Design the shaft that takes torque from a gearmotor to a mower's drive wheel and bears the wheel, so that the gearbox doesn't. All places are z from the gearmotor's face: the motor's 8 mm shaft, 7 across its flat, ends at z 14; ball bearings 12 x 21 x 5 begin at z 6 and 19, with a housing shoulder between their outer rings; a 12 mm lip seal runs from z 25.5 to 32.5; and the wheel's steel hub, 12.5 long from z 34, has a 10 mm bore with flats 8.4 apart and a 2 mm end floor with an 8.1 hole, on which a 2 mm washer and an M8 lock nut 9.2 high bear. The wheel brings 224 N at z 40.5 and 3 N m at peak, its cap closes the space at z 60, the outer end is wet, and 40,000 shafts are needed a year.

Everything here is round but for one socket and two flats, so the shaft is turned from bar. Stainless 303 cuts freely and doesn't rust under the seal's lip.

A 14.5 mm collar stops the inner bearing at z 6, and a circlip groove at z 24 holds the outer one. With the housing's shoulder between them, the shaft is fixed both ways. Bending is greatest near that groove: 224 × 16.5 / 149 = 25 MPa.

The D socket has 0.1 mm of play and passes torque, not bending. Its pilot drill runs 5 mm deeper, for the chips of broaching.

From z 34 the shaft steps down to 9.94 mm, with flats 8.2 apart. The round part centres the hub and the flats drive it. The seat stops 0.3 mm short of the hub's floor, so the nut clamps the hub against the shoulder.

That shoulder costs the lip seal some of its lead-in, which begins at 11.5 mm where a 12 mm shaft should offer about 10. The bare edge can nick the lip, so the seal is pushed on over a smooth, round-nosed sleeve, 10 mm in bore and 11.7 mm outside, that butts on the shoulder. The sleeve stands 0.1 mm proud of the edge all round, and its play on the seat is only 0.03 mm a side, so the edge stays covered. It is a fitting tool and comes off again, so the shaft keeps its shoulder for the hub.

The model, in FreeCAD:

```python
"""Axle."""

import math
import FreeCAD as App
import Part
from FreeCAD import Vector

GEAR_SHAFT = (8, 7, 14)
AXLE_D = 12
BEARING_WIDE = 5
BEARING_AT = (6, 19)
HUB_FOOT = 34
HUB_TOP = 46.5
AXLE_END = 58.5
HUB_BORE, HUB_PLAY, HUB_FLOOR = (10, 8.4), (0.06, 0.2), (8.1, 2)  # the wheel's steel hub: bore and across its flats; the axle's play in each; hole and thickness of its floor
Z = Vector(0, 0, 1)


def slope(degrees):
    return math.tan(math.radians(degrees))


def turned(points, x=0, y=0):
    """A body of revolution about an upright axis, from (radius, z) points."""
    corners = [Vector(x + r, y, z) for r, z in points]
    return Part.Face(Part.makePolygon(corners + corners[:1])).revolve(Vector(x, y, 0), Z, 360)


def d_section(d, across_flat):
    """A round section with one flat."""
    x = across_flat - d / 2
    y = math.sqrt((d / 2) ** 2 - x ** 2)
    arc = Part.Arc(Vector(x, y, 0), Vector(-d / 2, 0, 0), Vector(x, -y, 0))
    flat = Part.LineSegment(Vector(x, -y, 0), Vector(x, y, 0))
    return Part.Face(Part.Wire([arc.toShape(), flat.toShape()]))


AXLE_FOOT, CLIP_Z = BEARING_AT[0] - 2.5, BEARING_AT[1] + BEARING_WIDE
AXLE_COLLAR, CLIP_GROOVE, AXLE_THREAD = 14.5, (11.5, 1.1), 8  # DIN 471 12 x 1; M8
AXLE_SOCKET, SOCKET_PLAY, CHIP_ROOM = GEAR_SHAFT[2] - AXLE_FOOT + 1, 0.1, 5
AXLE_PILOT, AXLE_PILOT_X = GEAR_SHAFT[1], (GEAR_SHAFT[1] - GEAR_SHAFT[0]) / 2  # the largest drill that the socket holds, off the axis
AXLE_SHOULDER = HUB_TOP - HUB_FLOOR[1] - 0.3
AXLE_RELIEF = (6.2, 2)
AXLE_SEAT, AXLE_FLATS = (size - play for size, play in zip(HUB_BORE, HUB_PLAY))
SEAL_LEAD, SEAT_LEAD = (0.25, 0.7), (0.6, 1)  # lead-ins for the lip seal and for the hub: depth, length; the first is short, so the seal goes on over a fitting sleeve

r, (groove, wide), (relief, long) = AXLE_D / 2, CLIP_GROOVE, AXLE_RELIEF
axle = turned([(0, AXLE_FOOT), (AXLE_COLLAR / 2, AXLE_FOOT), (AXLE_COLLAR / 2, BEARING_AT[0]), (r, BEARING_AT[0]), (r, CLIP_Z), (groove / 2, CLIP_Z), (groove / 2, CLIP_Z + wide), (r, CLIP_Z + wide),
               (r, HUB_FOOT - SEAL_LEAD[1]), (r - SEAL_LEAD[0], HUB_FOOT), (AXLE_SEAT / 2, HUB_FOOT), (AXLE_SEAT / 2, AXLE_SHOULDER - SEAT_LEAD[1]), (AXLE_SEAT / 2 - SEAT_LEAD[0], AXLE_SHOULDER),
               (relief / 2, AXLE_SHOULDER), (relief / 2, AXLE_SHOULDER + long), (AXLE_THREAD / 2, AXLE_SHOULDER + long),
               (AXLE_THREAD / 2, AXLE_END - 0.8), (AXLE_THREAD / 2 - 0.8, AXLE_END), (0, AXLE_END)])
for side in (1, -1):
    corner = Vector(side * (AXLE_FLATS / 2 + 2) - 2, -AXLE_D / 2, HUB_FOOT)
    axle = axle.cut(Part.makeBox(4, AXLE_D, HUB_TOP - HUB_FOOT, corner))
socket = d_section(GEAR_SHAFT[0] + SOCKET_PLAY, GEAR_SHAFT[1] + SOCKET_PLAY).extrude(Z * (AXLE_FOOT + AXLE_SOCKET))
axle = axle.cut(socket)
floor = AXLE_FOOT + AXLE_SOCKET + CHIP_ROOM
pilot = turned([(0, AXLE_FOOT), (AXLE_PILOT / 2, AXLE_FOOT), (AXLE_PILOT / 2, floor), (0, floor + AXLE_PILOT / 2 * slope(31))], AXLE_PILOT_X)
axle = axle.cut(pilot)

result = axle.removeSplitter()
Part.show(result)
```
